- Lets a leaning ladder for toddlers stand flat on a bathroom floor whatever its angle; two per ladder, 200,000 a year.
- Datum: the ankle axis, 53 mm above the floor.
- Above: the leg's fork, 21.8 mm between cheeks and 54 mm wide inside, with a flat roof 21 mm over the axis. The cheeks reach 30 mm below the axis, with rounded ends, and the shoe must swing clear of them. An 8 mm rivet passes through. The foot must swing 18° both ways and then stop on the fork.
- Below: a soft sole, a waisted tray 127 × 60 mm outside, reaching 70 mm in front of the axis and 56 mm behind. Its floor is 2.5 mm thick and its side wall 1.6 mm. Its inner bead hooks over an edge 1.5 mm high.
- Load: 735 N down on one foot.
- Wet floors, and knocks when folded away.

Swing and stop come from one shape. The lug is a disc of 26.5 mm radius about the ankle, cut flat 15 mm above it. Whichever way it turns, one corner rises and meets the fork's roof at 18°, so no separate stop is needed.

The lug is 21 mm thick, which leaves it free in the fork. The rivet bears on its full width: 735 / (8 × 21) = 4.4 MPa, low for PP. A solid lug would sink and cool slowly, so both sides are cored out to a 2.5 mm web, with a boss round the hole and an upright rib above and below it.

Under the lug a 32 mm neck runs into a domed shoe, 24 mm high from the floor, hollow and ribbed. A lip round its lower edge, 1.5 mm high and 0.8 mm proud, takes the sole's bead.

The foot is injection moulded in PP. The mould halves part on the middle plane and form the lug; a slide from below hollows the shoe.

CAD program (CadQuery, mm):

```python
"""Foot. Stands where it does over the floor, with the ankle over the origin."""

import math
import cadquery as cq

WALL = 2.5
PIN_DRAFT = 0.5  # on ribs, bosses and bores
RIB = 1.1
ANKLE = 53  # height of the ankle axis over the floor
RAIL_T = 28
FORK_ROOF = 74
SOLE = [(0, -71), (23, -69), (33, -51), (25, -27), (17, -7), (25, 13), (33, 37), (23, 55), (0, 57)]  # guide points
SOLE_T = 2.5
SOLE_WALL = 1.6
LIP_W, LIP_H = 0.8, 1.5  # under the sole's bead
SHOE_H = 24
SHOE = [(1, 1, 0), (0.9, 0.94, 0.38), (0.7, 0.8, 0.7), (0.44, 0.54, 0.9), (0.16, 0.2, 1)]  # shares of width, length, height
LUG_R, LUG_T, NECK_W = 26.5, 21, 32
SWIVEL, FOOT_RIBS = 18, (-45, -16, 16)
RIVET_D = 8


def slope(degrees):
    return math.tan(math.radians(degrees))


def rib(a, b, height=RAIL_T, thick=RIB):
    """A drafted rib that rises from its free edge, a to b."""
    a, run = cq.Vector(a), cq.Vector(b) - cq.Vector(a)
    side = cq.Vector(-run.y, run.x, 0).normalized()
    tip, root, up = side * (thick / 2), side * (thick / 2 + height * slope(PIN_DRAFT)), cq.Vector(0, 0, height)
    profile = cq.Wire.makePolygon([a - tip, a + tip, a + root + up, a - root + up], close=True)
    return cq.Solid.extrudeLinear(profile, [], run)


def inset(guides, distance, z=0):
    """The guide points of half an outline, moved inward by a distance and up to a height."""
    points = [(-guides[1][0], guides[1][1]), *guides, (-guides[-2][0], guides[-2][1])]
    points = [cq.Vector(x, y, 0) for x, y in points]
    moved = []
    for a, b, c in zip(points, points[1:], points[2:]):
        u, v = (b - a).normalized(), (c - b).normalized()
        moved.append(b + cq.Vector(-u.y - v.y, u.x + v.x, 0) * (distance / (1 + u.dot(v))) + cq.Vector(0, 0, z))
    return moved


def opposite(p):
    """The point across the middle plane."""
    return cq.Vector(-p.x, p.y, p.z)


def half_ring(points):
    """The smooth curve that guide points lead, square to the middle plane at both ends."""
    led = [opposite(points[1]), *points, opposite(points[-2])]
    through = [(a + b * 4 + c) * (1 / 6) for a, b, c in zip(led, led[1:], led[2:])]
    tangents = [(led[2] - led[0]) * 0.5, (led[-1] - led[-3]) * 0.5]
    return cq.Edge.makeSpline(through, tangents, parameters=[float(i) for i in range(len(through))], scale=False)


def ring(points):
    return cq.Wire.assembleEdges([half_ring(points), half_ring([opposite(p) for p in points[::-1]])])


def shoe(wall):
    """The dome of the foot, or with a wall the room under it."""
    low = SOLE_T + (-0.2 if wall else LIP_H - 0.5)
    base = inset(SOLE, SOLE_WALL + LIP_W + wall)
    rings = [
        ring([cq.Vector(p.x * wide, p.y * long, low + (SHOE_H - wall - low) * high) for p in base])
        for wide, long, high in SHOE
    ]
    return cq.Workplane(obj=cq.Solid.makeLoft(rings))


top = LUG_R * math.sin(math.asin((FORK_ROOF - ANKLE) / LUG_R) - math.radians(SWIVEL))  # its corners stop on the fork's roof


def side(x, shrink):
    """The lug's outline at x, moved inward."""
    r, neck, high = LUG_R - shrink, NECK_W / 2 - shrink, top - shrink
    low = SHOE_H / 2 + shrink
    shoulder = ANKLE - math.sqrt(r**2 - neck**2)
    corner = math.sqrt(r**2 - high**2)
    return (
        cq.Workplane("YZ", origin=(x, 0, 0))
        .moveTo(-neck, low)
        .lineTo(neck, low)
        .lineTo(neck, shoulder)
        .threePointArc((r, ANKLE), (corner, ANKLE + high))
        .lineTo(-corner, ANKLE + high)
        .threePointArc((-r, ANKLE), (-neck, shoulder))
        .close()
    )


def pocket(x, shrink):
    """The outline at x of the pocket between the lug's rim, middle rib and rivet boss, moved inward."""
    edge = WALL + shrink
    r, neck, high = LUG_R - edge, NECK_W / 2 - edge, top - edge
    low = SHOE_H / 2 + edge
    web, boss = 1 + shrink, RIVET_D / 2 + WALL + shrink
    reach = math.sqrt(boss**2 - web**2)
    return (
        cq.Workplane("YZ", origin=(x, 0, 0))
        .moveTo(web, low)
        .lineTo(neck, low)
        .lineTo(neck, ANKLE - math.sqrt(r**2 - neck**2))
        .threePointArc((r, ANKLE), (math.sqrt(r**2 - high**2), ANKLE + high))
        .lineTo(web, ANKLE + high)
        .lineTo(web, ANKLE + reach)
        .threePointArc((boss, ANKLE), (web, ANKLE - reach))
        .close()
    )


def drafted(outline, start, end):
    """A solid that narrows by the draft from x = start to x = end."""
    shrink = abs(end - start) * slope(PIN_DRAFT)
    return cq.Workplane(obj=cq.Solid.makeLoft([outline(start, 0).val(), outline(end, shrink).val()]))


room = shoe(WALL)
for y in FOOT_RIBS:
    room = room.cut(cq.Workplane(obj=rib((-NECK_W, y, 0), (NECK_W, y, 0))))
room = room.cut(cq.Workplane(obj=rib((*SOLE[0], 0), (*SOLE[-1], 0))))

recess = drafted(pocket, LUG_T / 2, WALL / 2)
bore_r = (RIVET_D + 0.3) / 2
bore = cq.Solid.makeCone(
    bore_r, bore_r + LUG_T / 2 * slope(PIN_DRAFT), LUG_T / 2, cq.Vector(0, 0, ANKLE), cq.Vector(1, 0, 0)
)
lug = (
    drafted(side, 0, LUG_T / 2)
    .cut(recess)
    .cut(recess.mirror("XZ"))
    .cut(cq.Workplane(obj=bore))
    .mirror("YZ", union=True)
)

lip = cq.Solid.extrudeLinear(ring(inset(SOLE, SOLE_WALL, SOLE_T)), [], cq.Vector(0, 0, LIP_H))
foot = cq.Workplane(obj=lip).union(shoe(0)).union(lug).cut(room)

result = foot
```
